Each side bogie of the rover hangs from the chassis by one post. We build 2 a year.

Datum: the bogie's pivot axis where it crosses the wheels' centre plane; x along the bogie, y toward the body, z up.

- Fork: its flat face is at y 32. It has M6 threads at x ±14, z 25 and 51, taking 9 mm of screw. Two 8 mm dowels at x 0, z 22 and 54 stand out 10.5.
- Chassis pad: its top is at z -73, 82 long in x and from y 89.5 to 153.5. From the point x 0, y 109.5, M6 screws come up at x ±32, y ±10 and at x 0, y ±10, reaching 13 to 15 mm in. It has 6 mm dowel holes at x ±32, y 0.
- Tyres sweep everything below the pivot axis out to y 76. The body wall is at y 205.

Two stalled wheels push 616 N along x at the ground, 448 below the pivot. With the legs swung they twist the fork joint by up to 340 N·m about y. The bogie carries 480 N.

The tyres decide the shape. The column stands at y 92 to 127, 16 mm clear of them, and a 56 mm boss reaches 60 mm out to the fork above their sweep. Column and boss are milled from one block of 6061-T6, so the twist crosses no extra joint.

The two dowels, 32 mm apart, can take the 340 N·m without help from friction: 10.6 kN each. Their holes are held within 0.015. Four M6 screws clamp the joint; their heads sit deep in the boss, which leaves a 36 mm grip.

The foot lies 111 mm below the middle of the dowels, so the 616 N twist it by 68 N·m less than the fork joint. With the legs swung that leaves 272 N·m, or 2.1 kN in each outer screw; the hanging weight adds about 0.7 kN. The foot is 76 mm wide and 23 mm high, enough for threads 17 deep.

Elsewhere metal comes out. A 27 mm deep pocket leaves an 8 mm web in the column, and a 22 mm bore lightens the boss up to the last 14 mm.

The model, in CadQuery:

```python
"""Side post."""

import cadquery as cq

PIVOT_Z = 448
PITCH = {2.5: 0.45, 3: 0.5, 4: 0.7, 5: 0.8, 6: 1, 8: 1.25, 10: 1.5}
CLEAR = {3: 3.4, 4: 4.5, 5: 5.5, 6: 6.6, 8: 9}
COUNTERBORE = {3: 6, 4: 7.5, 5: 9.5, 6: 11}
LEAD_IN = 0.5
FORK_W = 64
POST_W, POST_FOOT_W, POST_T, BOSS_D, BOSS_Z = 70, 76, 35, 56, 38
BOSS_PIN, BOSS_PIN_R, BOSS_PIN_SEAT = (8, 20), 16, 9.5                     # two dowels take the legs' moment from the fork into the post
SIDE_POST_Y = 92
PAD_T = 10
FLOOR_Z = 365
BOTH = (-1, 1)


def corners(x, y):
    return [(i * x, j * y) for i in BOTH for j in BOTH]


def holes(part, plane, points, d, depth):
    """Holes from a workplane whose normal points into the part."""
    return part.cut(plane.pushPoints(points).circle(d / 2).extrude(depth))


def tapped(part, plane, points, d, depth):
    """Blind thread, its core drilled two pitches deeper."""
    part = holes(part, plane, points, d, depth)
    return holes(part, plane, points, d - PITCH[d], depth + 2 * PITCH[d])


def reamed(part, plane, points, d, depth):
    """Blind dowel hole, its pilot drilled 1 deeper."""
    part = holes(part, plane, points, d, depth)
    return holes(part, plane, points, round(d, 1) - 0.2, depth + 1)


def counterbored(part, plane, points, d, depth, head_depth):
    part = holes(part, plane, points, CLEAR[d], depth)
    return holes(part, plane, points, COUNTERBORE[d], head_depth)


BOSS_SCREWS = [(i * 14, BOSS_Z + k * 13) for i in BOTH for k in BOTH]
BOSS_PINS = [(BOSS_Z + k * BOSS_PIN_R, 0) for k in BOTH]
BOSS_GRIP, BOSS_BORE = 36, 22      # from the fork to the heads of its screws; the boss is bored between them for lightness
POST_FOOT_Z = FLOOR_Z + PAD_T - PIVOT_Z
POST_SCREWS, POST_PINS, POST_BOLTS = corners(32, 10), [(i * 32, 0) for i in BOTH], [(0, j * 10) for j in BOTH]


def post(face_y):
    face = cq.Workplane("XZ", origin=(0, face_y, 0))
    back = cq.Workplane("XZ", origin=(0, face_y + POST_T, 0))
    fork = cq.Workplane("ZX", origin=(0, FORK_W / 2, 0))
    foot = cq.Workplane("XY", origin=(0, face_y + POST_T / 2, POST_FOOT_Z))

    part = (
        face.moveTo(-POST_FOOT_W / 2, POST_FOOT_Z)
        .lineTo(POST_FOOT_W / 2, POST_FOOT_Z)
        .lineTo(POST_W / 2, BOSS_Z)
        .threePointArc((0, BOSS_Z + POST_W / 2), (-POST_W / 2, BOSS_Z))
        .close()
        .extrude(-POST_T)
    )
    boss = face.pushPoints([(0, BOSS_Z)]).circle(BOSS_D / 2).extrude(face_y - FORK_W / 2)
    pocket = (
        back.pushPoints([(0, -22)])
        .rect(POST_W - 18, 56)
        .extrude(POST_T - 8)
        .edges("|Y")
        .fillet(10)
    )
    part = part.union(boss).cut(pocket)

    length = face_y + POST_T - FORK_W / 2
    part = counterbored(part, back, BOSS_SCREWS, 6, length, length - BOSS_GRIP)
    part = holes(part, back, [(0, BOSS_Z)], BOSS_BORE, length - 14)
    part = tapped(part, foot, POST_SCREWS + POST_BOLTS, 6, 17)
    part = reamed(part, foot, POST_PINS, 6, 9)
    return reamed(part, fork, BOSS_PINS, BOSS_PIN[0], BOSS_PIN[1] - BOSS_PIN_SEAT + LEAD_IN)


result = post(SIDE_POST_Y)
```
